The first gear in a toy car's drive sits on the motor's shaft and turns a crown gear at right angles. Distances are from the motor's front face.

- Shaft: 2 mm steel, ending at 8.6 mm, knurled to 2.2 mm between 4.1 and 7.6 mm. The pinion goes on with a hand press and must not slip.
- Crown gear: acetal, 30 teeth, module 0.5, with its rim between 6.0 and 7.1 mm. Its tooth roots lie 3.0 mm from the shaft's axis and its tips 1.95 mm.
- Reduction at this pair: 3.33.
- The gearbox wall and the motor's boss end below 2 mm.
- 4,800 rpm free, 1.3 mN m stalled, with grease.
- 200,000 a year.

A reduction of 3.33 from 30 teeth leaves nine on the pinion. So few teeth are undercut at their roots, so I shift the profile outward by 0.3 of the module to lessen that. Full teeth would then measure 5.8 mm over the tips. I stop them at 5.6, which leaves 0.2 mm above the crown's roots.

The crown is acetal, so I mould the pinion in nylon: the two run together better than acetal on itself. The load is small, 1.3/2.25 = 0.6 N at the teeth.

The bore is 1.98 mm. It presses lightly on the plain shaft, and the knurl's crests cut into it and carry the torque. About 0.7 mm of nylon remains between the crests and the tooth roots. At 5 mm long, the pinion covers the whole knurl and ends flush with the shaft. A small countersink starts it straight under the hand press.

The part in build123d (millimetres):

```python
"""Motor pinion. z = 0 is its end toward the motor, 3.6 from the motor's front face; z runs toward the shaft's tip."""

import math
from build123d import *

UP = (Align.CENTER, Align.CENTER, Align.MIN)
SIDES = (-1, 1)  # the two flanks of a tooth
MODULE, PRESSURE_ANGLE, TOOTH_THINNING = 0.5, 20, 0.06
PINION_TEETH = 9
PINION_SHIFT = 0.3
PINION_TIP_D = 5.6
PINION_L, PINION_BORE = 5, 1.98


def polar(radius, angle):
    return radius * math.cos(math.radians(angle)), radius * math.sin(math.radians(angle))


def gear_outline(teeth, shift, tip_d=None):
    """Involute teeth, the first one on +x."""
    alpha = math.radians(PRESSURE_ANGLE)
    pitch_r = MODULE * teeth / 2
    base_r, root_r = pitch_r * math.cos(alpha), pitch_r + MODULE * (shift - 1.25)
    tip_r = tip_d / 2 if tip_d else pitch_r + MODULE * (shift + 1)
    thickness = MODULE * (math.pi / 2 + 2 * shift * math.tan(alpha)) - TOOTH_THINNING
    foot_r = root_r + 0.2 * MODULE
    flank_r = max(base_r, foot_r)

    def flank(radius, middle, way):
        angle = math.acos(min(1, base_r / radius))
        half = thickness / 2 / pitch_r + math.tan(alpha) - alpha - math.tan(angle) + angle
        return polar(radius, middle + way * math.degrees(half))

    step = 360 / teeth
    with BuildSketch() as outline:
        with BuildLine():
            for middle in (k * step for k in range(teeth)):
                for way in SIDES:
                    ThreePointArc(*[flank(r, middle, way) for r in (flank_r, (flank_r + tip_r) / 2, tip_r)])
                    if flank_r > foot_r:
                        Line(flank(foot_r, middle, way), flank(flank_r, middle, way))
                Line(flank(tip_r, middle, -1), flank(tip_r, middle, 1))
                ThreePointArc(flank(foot_r, middle, 1), polar(root_r, middle + step / 2), flank(foot_r, middle + step, -1))
        make_face()
    return outline.sketch


with BuildPart() as pinion:
    extrude(gear_outline(PINION_TEETH, PINION_SHIFT, PINION_TIP_D), PINION_L, dir=(0, 0, 1))
    Cylinder(PINION_BORE / 2, PINION_L, align=UP, mode=Mode.SUBTRACT)
    Cone(PINION_BORE / 2 + 0.2, PINION_BORE / 2, 0.3, align=UP, mode=Mode.SUBTRACT)

result = pinion.part
```
